- Front half of a drone's tilting camera housing; it holds the optics and the tilt motor.
- Datum: tilt axis, x across, y rearward. The rear half meets it at y = 0, with 1.4 mm screws from behind at (x, z) = (6.4, 6), (6.4, -6) and (-7.8, -6).
- Camera module: board 8 x 8 x 1.6 mm, barrel 6.2 mm wide and 2.6 mm long, looking forward at x = -5, z = 0.
- Gearmotor on the axis: 6.0 mm in diameter, x = -8 to 12, its 3 mm output leaving toward +x.
- Bearings at each side: 6.8 mm bores, from x = ±13.6 to ±15.2. Leads leave through the -x one.
- A 1.0 mm clear pane lies flush in the front at y = -8.6, under a trim frame that spans x = ±11.4 and z = -9.2 to 8.0.
- The nose is 14.2 mm above the axis.
- Stray light must not reach the lens. 60,000 a year.

Motor and camera share a small box, so depth decides the layout. The motor's front is at y = -3. The module is 4.2 mm long and fits ahead of it, from y = -7.5 to -3.3, which leaves 0.3 mm between them.

The front wall follows from that: a 1.0 mm pocket for the pane, then 1.1 mm of wall with a 6.35 mm hole that centres the barrel. The barrel ends 0.1 mm behind the pane.

Black ABS keeps stray light down and bonds well. The part is moulded and drawn along y. Splitting housing, trunnions and motor seat at the axis leaves only half-round hollows, which a plain core forms.

The shell is 26.6 mm wide, 0.3 mm clear of the bearings' faces, with 1.1 mm walls. The half trunnions are 6.6 mm, with a 4.2 mm bore for the leads and the output. Two ribs cradle the motor in a 6.15 mm bore. The screw bosses run into the walls, for stiffness.

CAD program (FreeCAD, mm):

```python
"""Camera front."""

import math
import FreeCAD as App
import Part
from FreeCAD import Vector

THIN = 1.0
DRAFT, FINE_DRAFT = 1.0, 0.6
SMALL_BOSS_D = 3.2
SMALL_PILOT_D = 1.1
CAMERA_X, CAMERA_R, CAMERA_FRONT = 13.3, 9.5, -8.6
BEZEL = [(-11.4, -9.2), (5.4, -9.2), (11.4, -3.2), (11.4, 8.0), (-11.4, 8.0)]
LENS_AT = (-5.0, 0.0)
CAMERA_BARREL_D = 6.2
CAMERA_WALL, CAMERA_SCREWS, MOTOR_RIBS = 1.1, ((6.4, 6.0), (6.4, -6.0), (-7.8, -6.0)), ((0.9, 2.1), (10.7, 12.8))
TRUNNION_D, TRUNNION_BORE, TRUNNION_END = 6.6, 4.2, 15.0
GEARMOTOR_D = 6.0
GEARMOTOR_X = (-8.0, 12.0)
SIDES = (1, -1)
sin, cos, tan = (lambda a, f=f: f(math.radians(a)) for f in (math.sin, math.cos, math.tan))


def behind(solid, at, normal, wall=0.0):
    """The part of the solid behind a plane, moved inward by the wall."""
    normal = Vector(*normal).normalize()
    block = Part.makeBox(400, 400, 200, Vector(-200, -200, 0))
    block.Placement = App.Placement(Vector(*at) - normal * wall, App.Rotation(Vector(0, 0, 1), normal))
    return solid.cut(block)


def faceted(planes, wall=0.0):
    """The solid behind all these faces; with a wall, the room inside it."""
    twins = [((-x, y, z), (-nx, ny, nz)) for (x, y, z), (nx, ny, nz) in planes if abs(nx) > 1e-6]
    solid = Part.makeBox(100, 100, 100, Vector(-50, -50, -50))
    for at, normal in planes + twins:
        solid = behind(solid, at, normal, wall)
    return solid


def rounded(x0, x1, z0, z1, r, y):
    """A rectangular outline across y, with its corners rounded to r."""
    centres = [(x1 - r, z1 - r), (x0 + r, z1 - r), (x0 + r, z0 + r), (x1 - r, z0 + r)]
    corners = [
        [Vector(x + r * cos(90 * i + a), y, z + r * sin(90 * i + a)) for a in (0, 45, 90)]
        for i, (x, z) in enumerate(centres)
    ]
    edges = []
    for i, corner in enumerate(corners):
        edges.append(Part.Arc(*corner).toShape())
        edges.append(Part.LineSegment(corner[2], corners[(i + 1) % 4][0]).toShape())
    return Part.Wire(edges)


def camera_front_body(wall=0.0):
    (x0, low), (x1, _), (x2, corner), (_, high) = BEZEL[:4]
    y = CAMERA_FRONT
    planes = [
        ((0, y, 0), (0, -1, 0)),
        ((0, 3 * wall, 0), (0, 1, 0)),
        *(((0, 0, s * CAMERA_R), (0, -tan(DRAFT), s)) for s in SIDES),
        ((0, y, high + 0.2), (0, -0.45, 1)),
        ((CAMERA_X, 0, 0), (1, -tan(DRAFT), 0)),  # drafted away from the joint
        ((x2 + 0.2, y, 0), (1, -0.6, 0)),
    ]
    return behind(faceted(planes, wall), (x1 + 0.3, y, low), (corner - low, -7.5, x1 - x2), wall)


def camera_trunnions():
    half = Part.makeBox(40, 10, 20, Vector(-20, -10, -10))
    return [
        Part.makeCylinder(TRUNNION_D / 2, TRUNNION_END - CAMERA_X + 0.6,
                          Vector(side * (CAMERA_X - 0.6), 0, 0), Vector(side, 0, 0)).common(half)
        for side in SIDES
    ]


def camera_ribs():
    """The ribs that hold the gearmotor."""
    y, z = CAMERA_FRONT + 0.5, GEARMOTOR_D / 2 + 1.3
    s = -y * tan(FINE_DRAFT)
    return [Part.makeWedge(x0, y, -z, -z + s, x0 + s, x1, 0, z, z - s, x1 - s) for x0, x1 in MOTOR_RIBS]


def camera_bores():
    return [
        Part.makeCylinder(TRUNNION_BORE / 2, 40, Vector(-20, 0, 0), Vector(1, 0, 0)),
        Part.makeCylinder((GEARMOTOR_D + 0.15) / 2, GEARMOTOR_X[1] + 0.05 - GEARMOTOR_X[0],
                          Vector(GEARMOTOR_X[0], 0, 0), Vector(1, 0, 0)),
    ]


def camera_bosses(d, depth):
    """Round toward the axis, and run into the wall."""
    bosses = []
    for x, z in CAMERA_SCREWS:
        z += math.copysign(d / 2, z)
        outlines = [
            rounded(x - d / 2 + s, x + d / 2 - s, z - d + s, z + d - s, d / 2 - 0.2 - s, y)
            for y, s in ((-depth, 0), (0, depth * tan(FINE_DRAFT)))
        ]
        bosses.append(Part.makeLoft(outlines, True, True))
    return bosses


def bezel_recess(inset):
    """The bezel's outline, drawn in by the inset and cut into the front."""
    (x0, low), (x1, _), (x2, corner), (_, high) = BEZEL[:4]
    y = CAMERA_FRONT + THIN
    miter = inset * tan(22.5)  # the cut corner runs at 45 degrees
    points = [
        (x0 + inset, low + inset),
        (x1 - miter, low + inset),
        (x2 - inset, corner + miter),
        (x2 - inset, high - inset),
        (x0 + inset, high - inset),
    ]
    outline = Part.makePolygon([Vector(x, y, z) for x, z in points + points[:1]])
    return Part.Face(outline).extrude(Vector(0, -THIN - 1, 0))


wall = -CAMERA_FRONT - THIN - CAMERA_WALL
front = camera_front_body()
front = front.cut(behind(camera_front_body(CAMERA_WALL), (0, -wall, 0), (0, -1, 0)))

# bosses and ribs end inside the wall
room = camera_front_body(THIN / 2)
inner = [tool.common(room) for tool in camera_bosses(SMALL_BOSS_D + 0.2, wall + 0.5) + camera_ribs()]
for tool in inner + camera_trunnions():
    front = front.fuse(tool)
front = front.removeSplitter()

pilots = [Part.makeCylinder(SMALL_PILOT_D / 2, 4.2, Vector(x, 0, z), Vector(0, -1, 0)) for x, z in CAMERA_SCREWS]
lens = Part.makeCylinder((CAMERA_BARREL_D + 0.15) / 2, 12 - (wall - 0.5),
                         Vector(LENS_AT[0], -(wall - 0.5), LENS_AT[1]), Vector(0, -1, 0))
for tool in camera_bores() + pilots + [bezel_recess(0.9), lens]:
    front = front.cut(tool)

result = front.removeSplitter()
Part.show(result)
```
